The coils of a stepper motor must be kept off its iron, and this piece does so for the rear half. It also carries a small circuit board.

Datum: the stator's rear face and the axis. The stack is 18 mm long, and a similar piece enters from the front. There are eight poles, 5.2 mm wide; shoe backs lie 19.6 mm from the axis, yoke flats 25.4 mm, and the slots open to the bore by 2 mm, where the winding needle passes. Each pole takes seven layers of seven turns of wire, 0.54 mm thick, wound under tension and up to 130 °C hot.

The board is 0.8 mm thick, with its underside 6 mm off the stator. It has 1.75 mm holes at radius 25.4 mm, at ±22.5 and ±67.5 degrees. The cover's walls are 25.6 mm from the axis at that height, and its lined floor is at 8.3 mm. We build 30,000 motors a year.

Liners, saddles and board supports come out of one mould, in glass-filled PA6. It is stiff enough for thin walls and melts, so the board can be staked hot.

The liners reach 8.75 mm into the slots, which leaves 0.5 mm between the two pieces at mid-stack. They start 0.05 mm off the iron and put the winding 1 mm from it. Draft of 0.5 degrees thins them to 0.8 mm at the tip.

Over each pole a 1 mm saddle with rounded edges carries the wire. A 1.2 mm cheek at the shoe and a rim at the yoke leave 3.8 mm between them, room for seven turns. The cheeks keep the slots' 2 mm mouths open for the needle.

The coils rise 4.8 mm, so a rim and posts of 6 mm hold the board clear of them. Four of the eight posts end in 1.5 mm pegs, which are melted to heads 2.6 mm wide and 1 mm high. These end at 7.8 mm, under the cover's floor.

The part in CadQuery (millimetres):

```python
"""Rear insulator. Four posts carry pegs for the board, which are melted to heads once it lies on them."""

import math
import cadquery as cq

SHEET_T = 0.5
STATOR_SHEETS = 36
STACK_L = STATOR_SHEETS * SHEET_T
POLES = 8
POLE_STEP = 360 / POLES
POLE_W = 5.2
SHOE_BACK = 19.6  # from the axis to the flat backs of the pole shoes
YOKE_IN = 25.4  # from the axis to the yoke's inner flats
SLOT_MOUTH = 2  # way for the winding needle
MOUTH_R = SHOE_BACK / math.cos(math.radians(POLE_STEP / 2))
SLOT_R = 1
CAST_R = 0.8
LINER_PLAY = 0.05  # at the liner's root; its draft opens this toward the tip, which is still 0.8 thick
LINER_T = 1  # from the iron to the winding
LINER_L = (STACK_L - 0.5) / 2
MOULD_DRAFT = 0.5
RIM_T = 1
RIM_H = 6  # leaves 1.2 between the coils and the board
CHEEK_T = 1.2
SADDLE_R = 0.7
POST_AT_R = 25.4
POST_D = 2.4
PEG_D = 1.5
PEG_HEAD_D = 2.6
PEG_HEAD_H = 1
BOARD_ANGLES = [POLE_STEP * k for k in (-1.5, -0.5, 0.5, 1.5)]
WIRE_PITCH = 0.54  # over the enamel
COIL_TURNS = 7  # in each layer
COIL_IN = SHOE_BACK + LINER_T
COIL_W = COIL_TURNS * WIRE_PITCH
BOARD_T = 0.8


def polar(radius, angle):
    return radius * math.cos(math.radians(angle)), radius * math.sin(math.radians(angle))


def lean(height, draft):
    return height * math.tan(math.radians(draft))


def drafted(profile, root, tip, angle):
    """A profile extruded from z = root to z = tip, whose walls lean in by the angle on the way."""
    return cq.Workplane("XY", origin=(0, 0, root)).placeSketch(profile).extrude(tip - root, taper=angle)


def octagon(flats, corner_r=0):
    s = cq.Sketch().regularPolygon(flats / math.cos(math.radians(POLE_STEP / 2)), POLES, POLE_STEP / 2)
    return s.vertices().fillet(corner_r).reset() if corner_r else s


def slot_outline(inset=0.0, corner_r=0):
    """The winding slot between the pole on +x and the next one."""
    side, shoe, back = POLE_W / 2 + inset, SHOE_BACK + inset, YOKE_IN - inset

    def mirrored(x, y):
        return polar(math.hypot(x, y), POLE_STEP - math.degrees(math.atan2(y, x)))

    points = [
        (shoe, side),
        (back, side),
        (back, lean(back, POLE_STEP / 2)),
        mirrored(back, side),
        mirrored(shoe, side),
        (shoe, lean(shoe, POLE_STEP / 2)),
    ]
    s = cq.Sketch().polygon(points + points[:1])
    return s.vertices().fillet(corner_r).reset() if corner_r else s


def insulator(rim_h, post_h):
    """Slot liners below the stator's face; above it a rim with a post in each corner, and a saddle and a cheek on each pole."""
    # openings are drawn at the tip, where the draft has widened them
    widening = lean(LINER_L, MOULD_DRAFT)
    mouth = (
        cq.Sketch()
        .push([polar(MOUTH_R, POLE_STEP / 2)])
        .rect(4 + 2 * widening, SLOT_MOUTH + 2 * widening, POLE_STEP / 2)
        .reset()
    )
    liner = (
        drafted(slot_outline(LINER_PLAY, SLOT_R - LINER_PLAY), 0, -LINER_L, MOULD_DRAFT)
        .cut(drafted(slot_outline(LINER_T - widening), -LINER_L, 0, MOULD_DRAFT))
        .cut(drafted(mouth, -LINER_L, 0, MOULD_DRAFT))
    )

    rim_in = octagon(YOKE_IN - LINER_T + lean(rim_h, MOULD_DRAFT))
    rim = drafted(octagon(YOKE_IN - LINER_T + RIM_T, CAST_R), 0, rim_h, MOULD_DRAFT).cut(
        drafted(rim_in, rim_h, 0, MOULD_DRAFT)
    )

    # the cheek ends at the slot mouths on both sides
    mouth_y = SLOT_MOUTH / 2 / math.cos(math.radians(POLE_STEP / 2))
    y_in = lean(COIL_IN - CHEEK_T, POLE_STEP / 2) - mouth_y
    y_out = lean(COIL_IN, POLE_STEP / 2) - mouth_y
    cheek = (
        cq.Workplane("XY")
        .polyline([(COIL_IN - CHEEK_T, -y_in), (COIL_IN, -y_out), (COIL_IN, y_out), (COIL_IN - CHEEK_T, y_in)])
        .close()
        .extrude(rim_h, taper=MOULD_DRAFT)
    )
    pole = (
        cq.Workplane("XY", origin=(COIL_IN + COIL_W / 2 - 0.1, 0, 0))
        .box(COIL_W + CHEEK_T, POLE_W + 2 * LINER_T, LINER_T, centered=(True, True, False))
        .faces(">Z")
        .edges("|X")
        .fillet(SADDLE_R)
        .union(cheek)
    )
    posts = (
        cq.Workplane("XY")
        .polarArray(POST_AT_R, POLE_STEP / 2, 360, POLES)
        .circle(POST_D / 2 + lean(post_h, MOULD_DRAFT))
        .extrude(post_h, taper=MOULD_DRAFT)
    )

    body = rim
    for k in range(POLES):
        body = body.union(pole.rotate((0, 0, 0), (0, 0, 1), k * POLE_STEP))
        body = body.union(liner.rotate((0, 0, 0), (0, 0, 1), k * POLE_STEP))
    return body.union(posts)


staked = True

base = insulator(RIM_H, RIM_H)
peg_points = [polar(POST_AT_R, a) for a in BOARD_ANGLES]
pegs = (
    cq.Workplane("XY", origin=(0, 0, RIM_H))
    .pushPoints(peg_points)
    .circle(PEG_D / 2)
    .extrude(BOARD_T + (0 if staked else PEG_HEAD_H * (PEG_HEAD_D / PEG_D) ** 2))
)
if staked:
    heads = (
        cq.Workplane("XY", origin=(0, 0, RIM_H + BOARD_T))
        .pushPoints(peg_points)
        .circle(PEG_HEAD_D / 2)
        .extrude(PEG_HEAD_H)
    )
    pegs = pegs.union(heads)

result = base.union(pegs)
```
